Right front post of a dark, unstained wooden cabinet, indoors; 120 a year. It takes 900 N to the floor. Millimetres, from inner face (outward), front face (back) and floor (up).

- Top rail, 60 high, 110 deep: mitre rising outward from 1790 to 1850. Level 10 mm dowels 18, 41 and 64 back, reaching 42 outward at height 1802, 50 at 1820.
- Front rail: tenons 15 and 45 back, height 35–60.
- Side rails, meeting the rear face: tenons 15 outward, height 35–86; 45 outward, 35–79 and 1782–1815. All tenons 9.8 thick, 30 long.
- Side panel: 9.5 thick, 45 outward, entering 9.
- Shelf bearers, rear face: 10 mm dowels entering 30, 18 outward, 8 below and 14 above 354, 643, 932, 1221, 1510.
- Hinges 75 x 50, centred at 177, 834, 1056, 1678: pin 2 forward, 1 inward; leaf back 3.4 from pin; 4 x 25 screws 12.4, 16.4, 12.4 from pin, 28 apart.

Nearly everything here is a joint, so the post is one straight bar of walnut, 60 x 110 mm, dark without stain. It is sawn and mitred, then worked in two set-ups: the side frame's joints in the rear face, the front joints and hinge recesses in the inner face.

Mortises are 10 mm wide and 31 deep, which leaves 1 mm for glue beyond each tenon. They stand upright, so the tenons are glued to long grain. Those from the rear end 79 mm behind the front, 29 mm clear of the front rail's.

The panel groove is 12 mm deep; the panel enters 9 and has 3 to swell. Dowel holes also run 1 mm past their dowels. The deepest mitre hole stops 9 mm short of the outer face.

Hinge recesses are 2.4 mm deep, since the leaf's back lies 3.4 from a pin that is 1 mm off the face. Pilots are 2.8 mm for the 4 mm screws.

CAD program (FreeCAD, mm):

```python
"""Right front post."""

import FreeCAD as App
import Part
from FreeCAD import Vector

HEIGHT = 1850
POST_W, POST_D = 60, 110  # also the section of the top front rail
FOOT_H = 30  # room under the base rails
BASE_W, BASE_H = 60, 35  # base rails, under the floor
RAIL_W, RAIL_T = 80, 30  # muntin, and top rails at the back and the sides
BOARD = 26  # thickness of shelves, floor, top and doors
SHELVES, SHELF_PITCH = 5, 289
EASE = 1.5  # on the long edges of frames and the front edges of shelves
GROOVE = 10
GROOVE_D = 12
MORTISE_D = 31
BITE = 0.8  # a mortise's round ends close in on the tenon's corners, and so place the rail
SIDE_SHOULDER = 35
BASE_SHOULDER = 5
DOWEL_D = 10
DOWEL_L = 60
DOWEL_ROOM = 1
MITRE_ROWS = (12, 42), (30, 50)  # two rows of dowels in each mitre: height and reach from its inner corner
MITRE_Y = 18, 41, 64  # the dowels of a row, from the front
CLEAT_DOWELS = (18, -8), (18, 14)  # from the post's inner face and the shelf's underside
GAP = 2
HINGE_L = 75  # length along the pin
HINGE_W = 50  # width, open flat
HINGE_T = 1.5  # leaf thickness
HINGE_K = 6.8  # knuckle diameter
HINGE_HX = [12.4, 16.4, 12.4]  # each hole of a leaf: from the pin's axis
HINGE_HY = [-28, 0, 28]  # each hole of a leaf: along the pin, from the middle
LEAF_HOLES = list(zip(HINGE_HX, HINGE_HY))
HINGE_FROM_END, PIN_OUT = 110, 2  # the pin stands in front of the frame
RECESS_L, RECESS_W, RECESS_D = HINGE_L + 0.6, HINGE_W / 2 - PIN_OUT + 0.3, (HINGE_K - GAP) / 2
RECESS_R = 1.5  # the recess's routed corners
HINGE_SCREW = (4, 25, 2.8)
SIDES = (-1, 1)
SILL, HEAD, RAIL_Z = FOOT_H + BASE_H, HEIGHT - POST_W, HEIGHT - RAIL_W
GROOVE_X = POST_W - RAIL_T / 2
LEVELS = [SILL + k * SHELF_PITCH for k in range(SHELVES + 1)]  # undersides of floor and shelves
MIDDLE = LEVELS[3]
BORE = DOWEL_L / 2 + DOWEL_ROOM
SPLIT = MIDDLE + BOARD / 2
UPPER_H, LOWER_H = HEAD - SPLIT - 1.5 * GAP, SPLIT - SILL - 1.5 * GAP
UPPER_Z, LOWER_Z = HEAD - GAP - UPPER_H / 2, SILL + GAP + LOWER_H / 2
HINGES_Z = [z + e * (h / 2 - HINGE_FROM_END) for z, h in ((UPPER_Z, UPPER_H), (LOWER_Z, LOWER_H)) for e in SIDES]


def pilot_depth(screw, through):
    return screw[1] - through + 1


def twin_tenons(top, groove):
    """Place, bottom and top of a base rail's two tenons, from the floor's underside; a panel's groove runs over the outer one."""
    low = BASE_SHOULDER - BASE_H
    return (BASE_W - GROOVE_X, low, top - BASE_SHOULDER), (GROOVE_X, low, top - max(groove, BASE_SHOULDER))


FRONT_TENONS = twin_tenons(0, 0)
SIDE_TENONS = twin_tenons(BOARD, GROOVE_D)


def side_face():
    """The post's face towards the side frame, looking into the wood."""
    return App.Placement(Vector(0, POST_D, 0), App.Rotation(Vector(1, 0, 0), 90))


def front_face():
    """The post's face towards the doors and front rails, looking into the wood."""
    return App.Placement(Vector(0, 0, 0), App.Rotation(Vector(1, 1, 1), 120))


def slot_tool(face, place, z0, z1, depth):
    """The upright mortise for a tenon from z0 to z1, or a groove, at a place across the face."""
    r = GROOVE / 2
    middle, half = (z0 + z1) / 2, abs(z1 - z0) / 2 - BITE
    low, high = middle - half, middle + half
    left, right = place - r, place + r
    outline = Part.Wire([
        Part.LineSegment(Vector(right, low, 0), Vector(right, high, 0)).toShape(),
        Part.Arc(Vector(right, high, 0), Vector(place, high + r, 0), Vector(left, high, 0)).toShape(),
        Part.LineSegment(Vector(left, high, 0), Vector(left, low, 0)).toShape(),
        Part.Arc(Vector(left, low, 0), Vector(place, low - r, 0), Vector(right, low, 0)).toShape(),
    ])
    tool = Part.Face(outline).extrude(Vector(0, 0, depth))
    tool.Placement = face
    return tool


def bores(face, places, diameter, depth):
    """Round holes into a face, each at a place across it and a height."""
    inward = face.Rotation.multVec(Vector(0, 0, 1))
    return [Part.makeCylinder(diameter / 2, depth, face.multVec(Vector(x, z, 0)), inward) for x, z in places]


def round_edges(box, axis, radius):
    """Fillet the edges of a box that run along an axis."""
    return box.makeFillet(radius, [e for e in box.Edges if abs(e.Curve.Direction.dot(axis)) > 0.5])


part = round_edges(Part.makeBox(POST_W, POST_D, HEIGHT), Vector(0, 0, 1), EASE)

# joints of the side frame
part = part.cut(slot_tool(side_face(), GROOVE_X, SILL, RAIL_Z + 2 * GROOVE_D, GROOVE_D))
part = part.cut(slot_tool(side_face(), GROOVE_X, RAIL_Z + GROOVE_D, HEIGHT - SIDE_SHOULDER, MORTISE_D))
for x, z0, z1 in SIDE_TENONS:
    part = part.cut(slot_tool(side_face(), x, SILL + z0, SILL + z1, MORTISE_D))
cleat_places = [(x, level + z) for level in LEVELS[1:] for x, z in CLEAT_DOWELS]
part = part.cut(bores(side_face(), cleat_places, DOWEL_D, BORE))

# mitre at the top, with its dowels
mitre = Part.makePolygon([
    Vector(-POST_W, -POST_D, HEAD - POST_W),
    Vector(2 * POST_W, -POST_D, HEAD + 2 * POST_W),
    Vector(-POST_W, -POST_D, HEAD + 2 * POST_W),
    Vector(-POST_W, -POST_D, HEAD - POST_W),
])
part = part.cut(Part.Face(mitre).extrude(Vector(0, 3 * POST_D, 0)))
for z, reach in MITRE_ROWS:
    part = part.cut(bores(front_face(), [(y, HEAD + z) for y in MITRE_Y], DOWEL_D, reach + DOWEL_ROOM))

# mortises for the front base rail
for y, z0, z1 in FRONT_TENONS:
    part = part.cut(slot_tool(front_face(), y, SILL + z0, SILL + z1, MORTISE_D))

# recesses and pilot holes for the hinge leaves
for z in HINGES_Z:
    recess = Part.makeBox(RECESS_D, 2 * RECESS_W, RECESS_L, Vector(0, -RECESS_W, z - RECESS_L / 2))
    part = part.cut(round_edges(recess, Vector(1, 0, 0), RECESS_R))
screw_places = [(y - PIN_OUT, hinge + z) for hinge in HINGES_Z for y, z in LEAF_HOLES]
part = part.cut(bores(front_face(), screw_places, HINGE_SCREW[2], RECESS_D + pilot_depth(HINGE_SCREW, HINGE_T)))

result = part.removeSplitter()
Part.show(result)
```
